Each pole of our hand-worked 6 kV switch has a crank on the common shaft. Through an insulating link it swings the pole's blade open or shut. Please design this crank; six go into a station, 360 a year.

The shaft is 25 mm round steel and is earthed. The link is joined by an 8 mm rivet, 100 mm from the shaft's axis. Its near face runs 3.5 mm from the crank's middle plane, and it must turn freely. The crank stands upright with the switch closed and turns 90° forward to open it.

Worst case: one blade sticks and its crank takes the whole torque. That is 250 N x 0.255 m from the handle plus 19 N m from a spring, together 83 N m.

The nearest fixed live metal is 220 mm from the shaft's axis, and the blade swings away ahead of the crank; 90 mm of air must remain. Temperatures run from -45 to +40 °C.

With 83 N m on one crank, the weakest place is the section through the shaft hole. A bar 40 mm wide and 6 mm thick keeps a modulus of 6 x (40³ - 25.2³) / (6 x 40) = 1200 mm³ there. The stress is 83,000 / 1200 = 69 MPa, low for mild steel S235, even without help from the weld.

The crank is a flat bar with round ends, laser-cut and welded to the shaft. Its 25.2 mm hole slides along the 25 mm shaft to the pole's place. At 6 mm thick it leaves 0.5 mm beside the link.

The rivet hole is 8.1 mm, close round the 8 mm rivet, so that the movement takes place in the link.

The far end reaches 100 + 20 = 120 mm from the axis. That leaves 100 mm of air to the nearest fixed live metal, against the 90 mm required.

The part in CadQuery (millimetres):

```python
"""Pole crank, drawn lying: the shaft's axis is X, and the rivet is toward +Y."""

import cadquery as cq

BLADE_T = 6
SHAFT_D = 25
CRANK_R = 100

length = CRANK_R
width = 40
t = BLADE_T
first = SHAFT_D + 0.2
second = 8.1

# A flat bar with round ends about the shaft and the link's rivet.
result = (
    cq.Workplane("YZ")
    .center(length / 2, 0)
    .slot2D(length + width, width)
    .extrude(t / 2, both=True)
    .cut(cq.Workplane("YZ").circle(first / 2).extrude(t, both=True))
    .cut(cq.Workplane("YZ").center(length, 0).circle(second / 2).extrude(t, both=True))
)
```
